A servo raises a drone's leg through a crank and a link. With the leg down, the link lies folded back over the crank's shaft and rests on it, which locks the leg.

Datum: the shaft's axis, in the link's middle plane, in mm.

- Shaft: 10 diameter. It drives the crank and runs in bushes whose flanges are 37 apart, centred on the plane.
- Link: 8 thick, on a steel pin of 8 diameter and 20 length, parallel to the shaft and 27 from it.
- From its folded position the link swings about 160 degrees round one side of the crank, until it nearly continues it. It must reach the bare shaft.
- A plate lies 39 above the shaft, and the crank passes under it.
- Loads: 4 N m from the servo; in a hard landing the link presses the pin toward the shaft with 2.94 kN.
- 100 a year.

The link has to lie on the shaft itself, so the crank is a fork with the link between its cheeks. It is milled in one piece from 7075, since two separate cheeks could twist against each other when only one end of the shaft is driven.

The slot is 8.4 mm wide. On the link's side it is open down to the shaft. On the other side a bridge joins the cheeks round the shaft.

Each cheek is 5.8 mm thick, so a landing presses the pin into them with 2,940 / (8 x 11.6) = 32 MPa. The pin is a press fit. The eye's radius is 7 mm; the crank thus reaches 34 mm and clears the plate by 5.

Bosses widen the hub to 36.6 mm, which places it between the flanges with 0.4 mm of play. A 3 mm cross hole in one boss pins it to the shaft.

Both holes are reamed through the solid before the slot is cut, so the cheeks stay in line.

The model, in FreeCAD:

```python
"""Crank. A fork in one piece, drawn about the shaft's axis (z), with the pin at +x.
Its cheeks are bridged on the shaft's +y side; on the -y side the slot is open, for the link. With the leg down, -y points nearly up."""

import FreeCAD as App
import Part
from FreeCAD import Vector
from math import acos, cos, sin

LEAD_IN = 0.5
REAMED_OVER = 0.03  # pins are ground bar, and run in holes reamed this much over
DOWEL_D = 3
PRESS_GRIP = 0.03
BEAM_Y = 19.5
BUSH_FLANGE = (18, 1)
CRANK_R = 27
CRANK_T, CRANK_HUB, CRANK_BOSS, CRANK_EYE, CRANK_PIN_D, CRANK_SHAFT_D = 20, 8.5, 7.5, 7, 8, 10
CRANK_WIDTH = 2 * (BEAM_Y - BUSH_FLANGE[1] - 0.2)
CRANK_BRIDGE = 7
CRANK_KEY_Z = -14
LINK_T = 8
LINK_PLAY = 0.4


def outline(hub, eye, length, z):
    """The outline that a string takes round two circles, the hub at the origin and the eye at +x."""
    angle = acos((hub - eye) / length)
    c, s = cos(angle), sin(angle)
    hub_low, hub_high = Vector(hub * c, -hub * s, z), Vector(hub * c, hub * s, z)
    eye_low, eye_high = Vector(length + eye * c, -eye * s, z), Vector(length + eye * c, eye * s, z)
    return Part.Wire([
        Part.LineSegment(hub_low, eye_low).toShape(),
        Part.Arc(eye_low, Vector(length + eye, 0, z), eye_high).toShape(),
        Part.LineSegment(eye_high, hub_high).toShape(),
        Part.Arc(hub_high, Vector(-hub, 0, z), hub_low).toShape(),
    ])


def lead_in(d, mouth, inward, size=LEAD_IN):
    """The chamfer at the mouth of a bore."""
    return Part.makeCone(d / 2 + size, d / 2 - size, 2 * size, mouth, inward)


def through(d, x):
    """A bore along z, right through the crank."""
    return Part.makeCylinder(d / 2, CRANK_WIDTH + 2, Vector(x, 0, -CRANK_WIDTH / 2 - 1))


bore, eye = CRANK_SHAFT_D + REAMED_OVER, CRANK_PIN_D - PRESS_GRIP

crank = Part.Face(outline(CRANK_HUB, CRANK_EYE, CRANK_R, -CRANK_T / 2)).extrude(Vector(0, 0, CRANK_T))
boss = Part.makeCylinder(CRANK_BOSS, CRANK_WIDTH, Vector(0, 0, -CRANK_WIDTH / 2))
crank = crank.fuse(boss).removeSplitter()

for d, x, width in ((bore, 0, CRANK_WIDTH), (eye, CRANK_R, CRANK_T)):
    crank = crank.cut(through(d, x))
    for side in (1, -1):
        crank = crank.cut(lead_in(d, Vector(x, 0, side * width / 2), Vector(0, 0, -side)))

slot = LINK_T + LINK_PLAY
corners = [
    (-CRANK_R, -CRANK_R),
    (2 * CRANK_R, -CRANK_R),
    (2 * CRANK_R, CRANK_R),
    (CRANK_BRIDGE, CRANK_R),
    (CRANK_BRIDGE, 0),
    (-CRANK_R, 0),
]
points = [Vector(x, y, -slot / 2) for x, y in corners]
crank = crank.cut(Part.Face(Part.makePolygon(points + points[:1])).extrude(Vector(0, 0, slot)))

crank = crank.cut(Part.makeCylinder(DOWEL_D / 2, 2 * CRANK_R, Vector(0, -CRANK_R, CRANK_KEY_Z), Vector(0, 1, 0)))

result = crank.removeSplitter()
Part.show(result)
```
